Where the roof of our sensor housing meets the angled front-left wall panel, a trim piece has to cover the joint and give the roof edge a seat. Datum is the panel's outer face, midway along its 276 mm length, with z above ground.

The panel is 2.28 mm sheet and ends at z = 750. It has two 5.5 mm holes, 90 mm either side of the middle, at z = 737. No screw heads may show on the outside there; nuts can be reached from inside.

The roof edge slopes up inward at 31.6 degrees. The underside of its seat starts at z = 792, 27 mm inward of the datum face. One M5 roof screw comes down 45 mm forward of the middle, 18 mm up that slope. Similar trims adjoin at both ends, turning 34.3 degrees at the front and 55.7 at the side.

Someone may lean on the roof edge with 300 N. Outdoors; 40 a year.

Three flat faces do the job: a skirt over the wall, a bevel leaning inward and a ledge parallel to the roof edge. I make them from one 2.28 mm blank of 5052-H32 with two folds, so no seam runs along the trim. Only the joints at its two ends face the rain.

The skirt reaches down to z = 724, 26 mm below the wall's top. Two pressed-in M5 studs go through the wall's holes and take nuts inside, so the outside stays plain.

The ledge is 30 mm wide, enough for the screw line at 18 mm. The lower fold, about 278 mm long, is loaded most: 300 N x 43 mm over 241 mm³ gives 54 MPa, so no gusset is needed. A hole for an M5 clinch nut takes the roof screw from above.

Each face is cut at its own mitre, and stops 0.2 mm short of the plane of the neighbour's face. With the neighbours cut likewise, the joints are 0.4 to 1.3 mm wide at their narrowest, so that the powder-coated trims go together without filing. Above the wall's top these joints lead into the housing, so they must be filled with polyurethane sealant once the trims are on.

CAD program (build123d, mm):

```python
"""Left corner waist rail.

Drawn in its place on the robot: x runs aft, y to the right and z up from the ground.
The brief's datum, midway along the panel's outer face, lies at x = -221.7, y = -403.3.
"""

import functools
import math
from build123d import *

PANEL = 2.28
CLINCH = {4: (5.4, 7.9, 2), 5: (6.4, 8.7, 2), 6: (8.7, 11, 4)}  # shank, body, height
HULL_X = (-300, 1715)
WALL_Y, CORNER_FRONT_Y, CORNER_SIDE_X = 516, 288, -142
FRONT_X = HULL_X[0] + PANEL
WAIST_Z, ROOF_Z, LAP = (724, 755, 792), 864, 30
WAIST_INSET, ROOF_INSET = {"front": 45, "corner": 25, "side": 20}, {"front": 230, "corner": 142, "side": 120}
STUD_Z, WAIST_STUDS, LID_SCREWS = 737, {"corner": (-90, 90), "side": (-90, 185)}, {"front": (-262, 262), "corner": (-45,), "side": (-60, 200)}
CUT = Mode.SUBTRACT


def pierce(plane, points, d, reach=7):
    """Holes square through a sheet that lies on the plane."""
    with Locations(*[plane.location * Pos(u, v) for u, v in points]):
        Cylinder(d / 2, 2 * reach, mode=CUT)


def fold(t, facets, inside, radii=None, star=False):
    """A sheet through a chain of flat facets, bent where they meet; in a star all hang on the first. Its thickness lies on the side away from the point inside."""
    facets, bends = [[Vector(p) for p in f] for f in facets], []
    normal = lambda f: sum((a.cross(b) for a, b in zip(f, f[1:] + f[:1])), Vector()).normalized()
    if normal(facets[0]).dot(facets[0][0] - Vector(inside)) < 0:
        facets[0].reverse()
    for a, b, r in zip(facets[:1] * len(facets) if star else facets, facets[1:], radii or [t * 1.25] * len(facets)):
        apart = lambda: min(((a[i - 1] - b[j]).length + (a[i] - b[j - 1]).length, i, j) for i in range(len(a)) for j in range(len(b)))
        first = apart()
        b.reverse()
        if first < apart():
            b.reverse()
        _, i, j = apart()
        na, nb, start, along = normal(a), normal(b), a[i - 1], (a[i] - a[i - 1]).normalized()
        ua, ub, angle = na.cross(along), along.cross(nb), na.get_angle(nb)
        to_axis = -r if ub.dot(na) < 0 else r + t
        setback = abs(to_axis) * math.tan(math.radians(angle / 2))
        slid = lambda f, k, other, u: (f[k] + (f[other % len(f)] - f[k]) * (setback / (f[other % len(f)] - f[k]).dot(u)) - start).dot(along)
        low, high = max(slid(a, i - 1, i - 2, ua), slid(b, j, j + 1, ub)), min(slid(a, i, i + 1, ua), slid(b, j - 1, j - 2, ub))
        a[i - 1], a[i], b[j], b[j - 1] = (start + along * s + u * setback for u in (ua, ub) for s in (low, high))
        edge = Face(Wire.make_polygon([a[i - 1], a[i], a[i] + na * t, a[i - 1] + na * t]))
        bends.append(Solid.revolve(edge, angle, Axis(a[i] + na * to_axis, na.cross(nb))))
    add([*[Solid.extrude(Face(Wire.make_polygon(f)), normal(f) * t) for f in facets], *bends])


def level(z):
    return Plane.XY.offset(z)


def meet(*planes):
    a, b, c = (p.z_dir for p in planes)
    da, db, dc = (p.z_dir.dot(p.origin) for p in planes)
    return (b.cross(c) * da + c.cross(a) * db + a.cross(b) * dc) / a.dot(b.cross(c))


def facet(plane, *bounds):
    """The corners of the part of a plane that the other planes fence in."""
    return [meet(plane, p, q) for p, q in zip(bounds, bounds[1:] + bounds[:1])]


CORNER_RUN = Vector(CORNER_SIDE_X - FRONT_X, CORNER_FRONT_Y - WALL_Y).normalized()
PLAN = {"front": (Vector(FRONT_X, 0), Vector(0, -1)), "side": (Vector(0, -WALL_Y), Vector(1, 0)),
        "corner": (Vector(FRONT_X + CORNER_SIDE_X, -CORNER_FRONT_Y - WALL_Y) / 2, CORNER_RUN)}


def slope(wall, low, high):
    """The plane through two (inset, z) of a wall's section: u runs along the wall, v up from low."""
    point, run = PLAN[wall]
    a, b = (point + Vector(-run.Y, run.X) * inset + Vector(0, 0, z) for inset, z in (low, high))
    return Plane(a, run, run.cross(b - a))


WALL = {w: slope(w, (0, 0), (0, 1)) for w in PLAN}
WAIST = {w: WALL[w].offset(PANEL) for w in PLAN}
BEVEL = {w: slope(w, (-PANEL, WAIST_Z[1]), (WAIST_INSET[w], WAIST_Z[2])) for w in PLAN}
LEDGE = {w: slope(w, (WAIST_INSET[w], WAIST_Z[2]), (ROOF_INSET[w], ROOF_Z)) for w in PLAN}
LID_SCREW_V = 18
HOUSING_MIDDLE = (50, 0, 680)


def waist_rail(w, before, after):
    """Laps over the top of a wall, and turns in to a ledge under the roof. before, after: its ends on each of its three faces."""
    edge = Plane(LEDGE[w].from_local_coords((0, LAP, 0)), z_dir=LEDGE[w].y_dir)
    fold(PANEL, [facet(WAIST[w], level(WAIST_Z[0]), after[0], BEVEL[w], before[0]), facet(BEVEL[w], WAIST[w], after[1], LEDGE[w], before[1]), facet(LEDGE[w], BEVEL[w], after[2], edge, before[2])], HOUSING_MIDDLE)
    pierce(LEDGE[w], [(u, LID_SCREW_V) for u in LID_SCREWS[w]], CLINCH[5][0], 4)
    if w in WAIST_STUDS:
        pierce(WAIST[w], [(u, STUD_Z) for u in WAIST_STUDS[w]], 5, 4)


def waist_end(w):
    return [planes[w].offset(-0.2) for planes in (WAIST, BEVEL, LEDGE)]


@functools.cache
def make_left_corner_waist_rail():
    with BuildPart() as rail:
        waist_rail("corner", waist_end("front"), waist_end("side"))
    return rail.part


result = make_left_corner_waist_rail()
```
